A robot's forearm continues in this piece, which carries the wrist. Its two joint faces are 522 mm apart.

- Rear neighbour: a flange 236 across with a spigot of 176, 6 long. Twelve M12 screws on a 208 circle, the first at 15°, project 19 from it; an 8 mm dowel stands at radius 104, at 0°.
- Front neighbour: an aluminium wrist with a recess of 150, 8 deep, an opening of 128 behind it, twelve M12 threads on the same circle, and a like dowel at radius 104, at 0°.
- Four cables run inside, with plugs up to 22 across.
- Emergency stop: 11,000 N m of bending at the rear joint, 2,950 of twist.
- Every kilogram loads the shoulder.
- Spray outside, dry inside.
- 400 a year.

Between the flanges only a tube is needed. At 177 outside and 8 mm wall it has a section modulus of 172 cm³, so 11,000 N m makes 64 MPa, which ductile iron bears easily. It is sand cast, and its flanges are turned.

Both flanges are 236 across, like the neighbour's. At the rear the screws arrive from the other side and end in blind threads 22 deep, so that flange is 34 thick and runs into the tube with a cone. At the front the screws are put in from behind. That flange is 26 thick, and the tube beside it is 183 across, which leaves 3.5 mm beside the heads.

On twelve screws the bending adds at most 4 × 11,000 / (12 × 0.208) = 17.6 kN to one of them.

The front spigot fits the 150 recess. The bore narrows there to 128, to match the wrist's opening and leave 11 mm of wall.

The joint faces have no groove for a seal. Both get anaerobic flange sealant when they are screwed together, all the way round between bore and screws, which keeps the spray out.

The model, in CadQuery:

```python
"""Extension."""

import math
import cadquery as cq

DRILL_POINT = 118

FOREARM = 2093
TUBE, TUBE_WALL, COLLAR = 88.5, 8, 118  # radii
COLLAR_X = -1073
WRIST_JOINT = 498
EXTENSION_LENGTH = FOREARM - WRIST_JOINT + COLLAR_X
COLLAR_PILOT = 176
TUBE_PILOT = 150
TUBE_FLANGE = 26
TUBE_BORE = TUBE - TUBE_WALL

# (radius, level), each with a corner radius or a negative chamfer if it has one
EXTENSION_SIDE = [
    (COLLAR_PILOT / 2, 0, -1),
    (COLLAR, 0, -1),
    (COLLAR, 34, 12),
    (TUBE, 54, 14),
    (TUBE, EXTENSION_LENGTH - TUBE_FLANGE - 22),
    (TUBE + 3, EXTENSION_LENGTH - TUBE_FLANGE - 14),
    (TUBE + 3, EXTENSION_LENGTH - TUBE_FLANGE),
    (COLLAR, EXTENSION_LENGTH - TUBE_FLANGE, -4),
    (COLLAR, EXTENSION_LENGTH, -1),
    (TUBE_PILOT / 2 - 0.08, EXTENSION_LENGTH),
    (TUBE_PILOT / 2 - 0.08, EXTENSION_LENGTH + 6, -1),
    (64, EXTENSION_LENGTH + 6),
    (64, EXTENSION_LENGTH - 24, 10),
    (TUBE_BORE, EXTENSION_LENGTH - 56, 20),
    (TUBE_BORE, 8),
    (COLLAR_PILOT / 2, 8),
]

# Collar screws, M12 x 45
BOLT_CIRCLE = 208
BOLT_COUNT = 12
THREAD, CORE_DRILL, CLEARANCE = 12, 10.2, 13.5
PITCH = 1.75
TAP_DEPTH = math.ceil(45 - TUBE_FLANGE + 1.5 * PITCH)
CORE_DEPTH = TAP_DEPTH + math.ceil(2.5 * PITCH)

# Dowels, 8 x 16, half in each piece of a joint
DOWEL = 8
DOWEL_DEPTH = 16 / 2 + 1 + 0.6


def tip(d):
    """The height of a drill's point."""
    return d / 2 / math.tan(math.radians(DRILL_POINT / 2))


def spin(points):
    """Revolves a profile of (radius, level) about Z."""
    return cq.Workplane("XZ").polyline(points).close().revolve(360, (0, 0, 0), (0, 1, 0))


# Turned body
profile = cq.Sketch().polygon([p[:2] for p in EXTENSION_SIDE + EXTENSION_SIDE[:1]])
for r, z, *corner in EXTENSION_SIDE:
    if corner:
        profile.reset().vertices(cq.selectors.NearestToPointSelector((r, z, 0)))
        if corner[0] > 0:
            profile.fillet(corner[0])
        else:
            profile.chamfer(-corner[0])
profile.reset()

body = cq.Workplane("XZ").placeSketch(profile).revolve(360, (0, 0, 0), (0, 1, 0))

# Tapped holes in the collar
tapped = spin([
    (0, -0.5),
    (THREAD / 2, -0.5),
    (THREAD / 2, TAP_DEPTH),
    (CORE_DRILL / 2, TAP_DEPTH),
    (CORE_DRILL / 2, CORE_DEPTH),
    (0, CORE_DEPTH + tip(CORE_DRILL)),
]).val()
body = body.cut(
    cq.Workplane("XY")
    .polarArray(BOLT_CIRCLE / 2, 15, 360, BOLT_COUNT)
    .eachpoint(lambda loc: tapped.moved(loc))
)

# Clearance holes through the tube's flange
body = body.cut(
    cq.Workplane("XY", origin=(0, 0, EXTENSION_LENGTH - TUBE_FLANGE - 0.5))
    .polarArray(BOLT_CIRCLE / 2, 15, 360, BOLT_COUNT)
    .circle(CLEARANCE / 2)
    .extrude(TUBE_FLANGE + 1)
)

# A dowel hole in each end
dowel = spin([
    (0, -0.5),
    (DOWEL / 2, -0.5),
    (DOWEL / 2, DOWEL_DEPTH),
    (0, DOWEL_DEPTH + tip(DOWEL - 0.2)),
])
body = body.cut(dowel.translate((BOLT_CIRCLE / 2, 0, 0)))
body = body.cut(dowel.mirror("XY").translate((BOLT_CIRCLE / 2, 0, EXTENSION_LENGTH)))

result = body
```
